The lid of a small gold melting furnace has a fibre plug, 119.4 mm across and 38 mm high, with a 2 mm chamfer round its upper edge and a 10 mm fume vent through its middle, and it needs a shell that holds the plug while only the plug touches the furnace's mouth. Measured from the plug's lower face, five ceramic spacers for an outer band are held on the shell's side by 3.5 mm tapping screws, at the front 19 mm up and at 148° to either side 10 and 28 mm up; at the back a 32 mm wide steel bracket, bent at a 3 mm inside radius, lies on side and top and carries the whole lid. A 30 N knock on the open lid's front edge brings about 4.1 N·m to that bracket; the shell gets hot, no drawing tools can be paid for, and 2,000 are needed a year.

Spinning forms a round cup in one piece without drawing tools. I choose 1 mm stainless 304, which stands the heat unpainted and can be spot welded to the bracket.

The cup is 122 mm across, so the plug slides in with 0.3 mm all round. Refractory cement on its back holds it there. Inside it is 37 mm deep. The 38 mm plug therefore stands 1 mm proud of the rim, and the fibre seals on the mouth before any steel can touch it.

The corner has a radius of 2 mm inside, where the plug's chamfer gives it room, and 3 mm outside. That matches the bracket's bend, so the bracket lies flat on the top and touches the side along its middle, and the 4.1 N·m goes into both.

The top has a 10 mm hole in line with the plug's vent. Five 2.7 mm holes in the side are pilots for the tapping screws. They are drilled after spinning, which would pull them out of round.

The part in OpenSCAD (millimetres):

```openscad
// Lid cup. Its rim is on z = 0, 1 mm above the plug's lower face; the front is toward -y.

$fn = 192;

ST35_PILOT = 2.7;
SPUN_T = 1;  // wall thickness
SPUN_CORNER = 2;
CUP_R = 61;
CUP_H = 38;
FUME_HOLE = 10;
BAND_H = 36;
BAND_LEVELS = [9, 27];
BAND_SCREWS = concat(
    [[0, BAND_H / 2]],
    [for (a = [-148, 148], z = BAND_LEVELS) [a, z]]
);
CUP_HOLES = [for (s = BAND_SCREWS) [s[0], s[1], ST35_PILOT]];
eps = 0.01;

// A place on a round wall, its z pointing outward.
module radial(angle, r, z) {
    rotate([0, 0, angle])
        translate([0, -r, z])
            rotate([90, 0, 0])
                children();
}

// A cylinder with its top edge rounded.
module rounded_cylinder(r, h, corner) {
    rotate_extrude()
        hull() {
            square([r, h - corner]);
            square([r - corner, h]);
            translate([r - corner, h - corner])
                circle(corner);
        }
}

module cap(r, h, opening, holes) {
    difference() {
        rounded_cylinder(r, h, SPUN_CORNER + SPUN_T);
        translate([0, 0, -eps])
            rounded_cylinder(r - SPUN_T, h - SPUN_T + eps, SPUN_CORNER);
        translate([0, 0, h - 2 * SPUN_T])
            cylinder(r = opening / 2, h = 3 * SPUN_T);
        for (hole = holes)
            radial(hole[0], r, hole[1])
                cylinder(r = hole[2] / 2, h = 4 * SPUN_T, center = true);
    }
}

cap(CUP_R, CUP_H, FUME_HOLE, CUP_HOLES);
```
